Please design the head of a folding switch handle. It pushes onto a hexagon and carries the handle's hinged arm.

Take the arm's hinge pin as datum, with the hexagon's axis running through it. The hexagon is 19 mm across flats and 16 mm long, and rises from a 30 mm collar that lies 32 mm below the pin. The arm is 15 mm thick and 20 mm wide, with a rounded end, on an 8 mm pin.

The arm must stop in two positions: stowed square to the axis, and swung out by 150°. The head must come off by hand, and a 2 mm lanyard keeps it from getting lost.

The hand pulls sideways with 300 N, 250 mm along the unfolded handle. That puts 65 N m on the hexagon.

Keep within 32 mm of the axis and 20 mm above the pin, or the locked cover won't close. The pocket gets damp. Volume: 600 a year.

A blind hexagon, a fork with a sloping floor and a lanyard ear would take many cuts from bar. Investment casting forms them together, and only the pin's holes are reamed, in line. 17-4PH resists the damp and keeps the hexagon's corners hard without plating.

The body is 36 mm across. The socket is 19.5 mm across flats, so it slips on by hand, and 17 mm deep, so the foot seats on the collar before the hexagon bottoms. At least 6.7 mm of wall remains outside its corners.

The fork is 15.6 mm wide, 0.3 mm clear on each side of the arm. Its cheeks are 10.2 mm thick at the pin, which gives the pin long seats against the sideways 300 N x 250 mm = 75 N m.

The fork's floor makes both stops. One half lies flat, 10 mm below the pin, for the stowed arm. The other rises at 30° and catches the arm at 150°. The ear has a 5 mm eye, 23 mm from the axis.

The model, in FreeCAD:

```python
"""Handle socket."""

import FreeCAD as App
import Part
from FreeCAD import Vector
import math

WIDTH = 1800
HX = WIDTH / 2
SHEET = 3
SMALL_PIN = 8
POCKET_DEPTH = 52
POCKET_X = HX - SHEET - POCKET_DEPTH
LANYARD_EYE = 5
HANDLE_X = 886
HANDLE_SWING = 150


def polar(radius, angle, centre=(0, 0)):
    return centre[0] + radius * math.cos(math.radians(angle)), centre[1] + radius * math.sin(math.radians(angle))


BUSH_FLANGE = 3
HUB_D = 36
HANDLE_W = 20
HANDLE_FORK = 15.6
HEX_AF, HEX_L, SPINDLE_COLLAR, LANYARD_R = 19, 16, 3, 23
HEX_FOOT = POCKET_X + SHEET + BUSH_FLANGE + SPINDLE_COLLAR - HANDLE_X
FORK_KNEE = polar(HANDLE_W / 2 / math.sin(math.radians(HANDLE_SWING / 2)), -HANDLE_SWING / 2)


def lanyard_ear(width, thickness):
    r = width / 2
    sides = Part.makePolygon([
        Vector(LANYARD_R, r, HEX_FOOT),
        Vector(0, r, HEX_FOOT),
        Vector(0, -r, HEX_FOOT),
        Vector(LANYARD_R, -r, HEX_FOOT),
    ])
    end = Part.Arc(
        Vector(LANYARD_R, -r, HEX_FOOT),
        Vector(LANYARD_R + r, 0, HEX_FOOT),
        Vector(LANYARD_R, r, HEX_FOOT),
    ).toShape()
    return Part.Face(Part.Wire([sides, end])).extrude(Vector(0, 0, thickness))


def fork_gap(length, top, knee_r, blend):
    """The space between the fork's cheeks, with its floor edges rounded."""
    def point(xz):
        return Vector(xz[0], -HANDLE_FORK / 2, xz[1])

    setback = knee_r * math.tan(math.radians((180 - HANDLE_SWING) / 2))
    centre = (FORK_KNEE[0] - setback, FORK_KNEE[1] + knee_r)
    knee_start = point((centre[0], FORK_KNEE[1]))
    knee_middle = point(polar(knee_r, -HANDLE_SWING / 2, centre))
    knee_end = point(polar(knee_r, 90 - HANDLE_SWING, centre))

    sides = Part.makePolygon([
        knee_end,
        point(polar(length, 180 - HANDLE_SWING, FORK_KNEE)),
        point((length, 2 * top)),
        point((-length, 2 * top)),
        point((-length, -HANDLE_W / 2)),
        knee_start,
    ])
    knee = Part.Arc(knee_start, knee_middle, knee_end).toShape()
    gap = Part.Face(Part.Wire([sides, knee])).extrude(Vector(0, HANDLE_FORK, 0))
    floor_edges = [e for e in gap.Edges if abs(e.CenterOfMass.y) > 1 and e.CenterOfMass.z < 0]
    return gap.makeFillet(blend, floor_edges)


def hex_socket(across, depth, corner_r, blend):
    radius = across / 2 / math.cos(math.radians(30))
    corners = [Vector(*polar(radius, 60 * i), HEX_FOOT) for i in range(6)]
    socket = Part.Face(Part.makePolygon(corners + corners[:1])).extrude(Vector(0, 0, depth))
    upright = [e for e in socket.Edges if abs(e.CenterOfMass.z - HEX_FOOT - depth / 2) < 0.001]
    socket = socket.makeFillet(corner_r, upright)
    end_edges = [e for e in socket.Edges if e.CenterOfMass.z > HEX_FOOT + depth - 0.001]
    return socket.makeFillet(blend, end_edges)


def handle_socket_casting():
    """About the handle's pivot. The two slopes of the fork's floor stop the handle stowed and swung out."""
    top, ear_w, ear_t, hex_play, hex_corner, blend, fork_l = 12, 12, 4, 0.5, 0.8, 0.5, 30

    hub = Part.makeCylinder(HUB_D / 2, top - HEX_FOOT, Vector(0, 0, HEX_FOOT))
    hub = hub.makeFillet(2, [e for e in hub.Edges if e.CenterOfMass.z > top - 0.001])

    piece = hub.fuse(lanyard_ear(ear_w, ear_t)).removeSplitter()
    piece = piece.cut(fork_gap(fork_l, top, 5, blend))
    piece = piece.cut(hex_socket(HEX_AF + hex_play, HEX_L + 1, hex_corner, blend))
    return piece.cut(Part.makeCylinder(LANYARD_EYE / 2, ear_t, Vector(LANYARD_R, 0, HEX_FOOT)))


pin_hole = Part.makeCylinder(SMALL_PIN / 2, 2 * HUB_D, Vector(0, -HUB_D, 0), Vector(0, 1, 0))

result = handle_socket_casting().cut(pin_hole)
Part.show(result)
```
